Fingers can get between the two runs of our conveyor belt from the side, and reach the place where the upper run meets the drive drum. Close that draw-in point to about 4 mm. The same part should support the belt on its last stretch before the drum.

Use the uphill face of the last cross member and the belt's underside as datum, and measure along the belt. The drum is 81.5 mm in diameter and 510 mm long, with its axis 111 mm uphill and 40.75 mm down. The side facing the cross member moves upward. The member offers M5 threads 22 mm down, 160 mm either side of the middle. Its underside is 42 mm down.

Frame plates stand 520 mm apart. Their lower edge is 44 mm down beside the member, and falls to 87 mm beside the drum. Belt guides on them leave 504 mm between them, down to 38 mm below the belt's underside. The guides' M6 nuts and screw ends stand up to 12.5 mm further in, 13 mm uphill and 27 mm down. The returning belt passes about 79 mm down near the drum.

The upper belt carries 10 kg over some 600 mm of a 38° incline. Dry, paper dust; one per machine, 150 a year.

A channel lying on its side does both jobs. Its top continues the sliding surface for 90 mm and ends 4 mm from the drum. The lower flange, 42 mm below, reaches 66 mm and also ends about 4 mm from the drum. It stops a finger there, before the rising drum surface can carry it up to the nip.

The top and web are 490 mm wide, to pass between the belt guides. The lower flange lies beneath the guides, so it widens to 512 mm and covers the drum's full length, 4 mm short of each frame plate.

The lower flange's height closes the ends too. With the flange 15 mm lower, an opening 15 mm wide and 14 mm high would be left beside each end of the web, between the member's underside and the flange. It would be only about 70 mm from the drum, where ISO 13857 asks for 120 mm. So the flange lies level with the member's underside and above the plates' lower edge. It still clears the guides by 2.8 mm, and leaves no more than 7 mm between web and guide. For a slot of that width ISO 13857 asks for 20 mm, and the drum is about 60 mm away. The second fold takes a gooseneck punch.

It is laser-cut from 1.2 mm stainless 304, folded twice and polished, as the belt slides on it. The belt's share on the top is 98 × cos 38° × 90 / 600 = 12 N, which bends top and web by only about 0.2 mm, so the gap holds. Two 5.5 mm holes in the web take the M5 screws.

The model, in build123d:

```python
"""Drum guard. A channel that carries the belt on from the incline bed and boxes in the drum's nip; its lower flange stops a finger before the drum can lift it there."""

from math import cos, radians, sin, tan
from build123d import *

CLEAR = {3: 3.4, 4: 4.5, 5: 5.5, 6: 6.6, 8: 9}
SHEET = 1.5  # default of the functions below, not used for this part; every inside bend radius is one thickness
LIGHT_SHEET = 1.2  # this part's sheet
BELT_T = 2
RAIL_H = 48
MEMBER_DROP = RAIL_H / 2
GUARD_L, GUARD_EDGE, GUARD_SCREW_Y = 490, 10, (-160, 160)  # width of top and web, where the lower flange widens, and the screws
DRUM_GUARD = (90, MEMBER_DROP - BELT_T)
GUARD_FLOOR, GUARD_FLOOR_L = (66, 20), 512  # the drum guard's lower flange: reach, and depth from the screws, level with the cross member's underside


def setback(angle, t=SHEET, r=SHEET):
    """From the outside corner of a fold to where its radius starts."""
    return (r + t) * tan(radians(angle / 2))


def wall_face(y, z, heading):
    """The outside face of a flange that runs along x and starts at the corner y, z."""
    return Plane((0, y, z), (1, 0, 0), (0, -sin(radians(heading)), cos(radians(heading))))


def flange(face, outline, t=SHEET):
    with BuildSketch(face) as blank:
        Polygon(*outline, align=None)
    extrude(blank.sketch, t, dir=face.z_dir)


def fold(face, at, ends, angle, t=SHEET, r=SHEET):
    """The bend that carries on from a flange's edge."""
    edge = Plane(face.from_local_coords((sum(ends) / 2, at, t / 2)), face.x_dir, face.y_dir)
    with BuildSketch(edge) as section:
        Rectangle(ends[1] - ends[0], t)
    revolve(section.sketch, Axis(face.from_local_coords((0, at, r + t)), face.x_dir), angle)


def drill(face, points, d, depth=SHEET):
    """Holes from a plane along its normal, or against it if the depth is negative."""
    with BuildSketch(face) as holes:
        with Locations(*points):
            Circle(d / 2)
    extrude(holes.sketch, depth, dir=face.z_dir, mode=Mode.SUBTRACT)


def folded_angle(length, width, height, t, holes=()):
    """An angle along x, with its outside corner on that axis: the top runs toward -y, and the web hangs down."""
    back, half = setback(90, t, t), length / 2
    top, web = wall_face(0, 0, 180), wall_face(0, 0, 90)
    flange(web, [(-half, -height), (half, -height), (half, -back), (-half, -back)], t)
    fold(web, -back, (-half, half), 90, t, t)
    flange(top, [(-half, back), (half, back), (half, width), (-half, width)], t)
    if holes:
        drill(web, holes, CLEAR[5], t)


(reach, height), (floor_reach, depth), t = DRUM_GUARD, GUARD_FLOOR, LIGHT_SHEET
back, floor = setback(90, t, t), wall_face(0, -height - depth, 0)
end = [(GUARD_L / 2, -back), (GUARD_L / 2, -GUARD_EDGE), (GUARD_FLOOR_L / 2, -GUARD_EDGE), (GUARD_FLOOR_L / 2, -floor_reach)]
with BuildPart() as guard:
    folded_angle(GUARD_L, reach, height + depth - back, t, [(y, -height) for y in GUARD_SCREW_Y])
    fold(floor, -back, (-GUARD_L / 2, GUARD_L / 2), 90, t, t)
    flange(floor, [*((-x, y) for x, y in end), *reversed(end)], t)

result = guard.part
```
